Inside the body of a survey drone, two upright plywood side frames stand 70 mm apart. Between them goes the panel that carries the battery and the power board.

Datum: the centreline, y aft from the wing's leading edge. The frames are 3 mm thick, with slots 16.2 x 3.2 mm at y -82, -17 and 100. The battery, 1 kg and 64 mm wide, stands on two 10 mm non-slip strips centred at x ±26, between y -93 and 62. Two 20 mm straps at y -54 and 20 go round it and under this panel. The board stands on M3 spacers at x ±30, y 90 and 130, and drops two 3.3 mm leads at x 5 and 12, y 103.

Manoeuvres reach 4 g, so the battery bears with 39 N. There is room from y -100, where the camera's tray ends, to 165. Mass matters. We build 100 aircraft a year.

I cut this from 3 mm birch plywood by laser, to match the side frames and glue to them along both edges. Three 16 mm tabs a side drop into the slots and set its place before the glue goes on.

The battery's strips lie close to those edges. Each takes about 20 N at some 9 mm from the glue line, which gives roughly 1 MPa in the wood. The middle does little, so four windows, 40 x 38 mm with 8 mm corners, take out weight and leave the strips under the battery whole. The rearmost window also lets the board's two leads down.

At each strap a notch, 3 x 22 mm, is cut into both edges. The floor is then 64 mm wide there, the same as the battery, and the strap passes straight down inside the frame. Four 3.4 mm holes take the board's screws. The panel runs from y -97 to 142.

The model, in CadQuery:

```python
"""Floor."""

import cadquery as cq

M3_CLEAR = 3.4
PLY = 3
FRAME_X = 35
FLOOR_Y = (-97, 142)
TAB = 16
FLOOR_TABS = (-82, -17, 100)
BATTERY = (64, 130, 68)
STRAP_BAND, STRAP_Y = (20, 1.2), (-54, 20)
STACK_HOLES = (60, 40)
STACK_Y = 110


def about(middle, size):
    return (middle - size / 2, middle + size / 2)


def grid(size, centre=(0, 0)):
    """The four corners of a hole pattern."""
    return [(x, y) for y in about(centre[1], size[1]) for x in about(centre[0], size[0])[::-1]]


BOARD_XY = grid(STACK_HOLES, (0, STACK_Y))

window = cq.Sketch().rect(40, 38).vertices().fillet(8)

floor = (
    cq.Workplane("XY")
    .moveTo(0, sum(FLOOR_Y) / 2)
    .rect(2 * FRAME_X, FLOOR_Y[1] - FLOOR_Y[0])
    .extrude(PLY)
    .pushPoints([(0, y) for y in FLOOR_TABS])
    .rect(2 * (FRAME_X + PLY), TAB)
    .extrude(PLY)
    .pushPoints([(x, y) for x in (FRAME_X, -FRAME_X) for y in STRAP_Y])
    .rect(2 * FRAME_X - BATTERY[0], STRAP_BAND[0] + 2)  # the battery straps pass here
    .cutBlind(PLY)
    .pushPoints([(0, -62), (0, -16), (0, 30), (0, STACK_Y + 3)])
    .placeSketch(window)
    .cutBlind(PLY)
    .pushPoints(BOARD_XY)
    .circle(M3_CLEAR / 2)
    .cutBlind(PLY)
)

result = floor
```
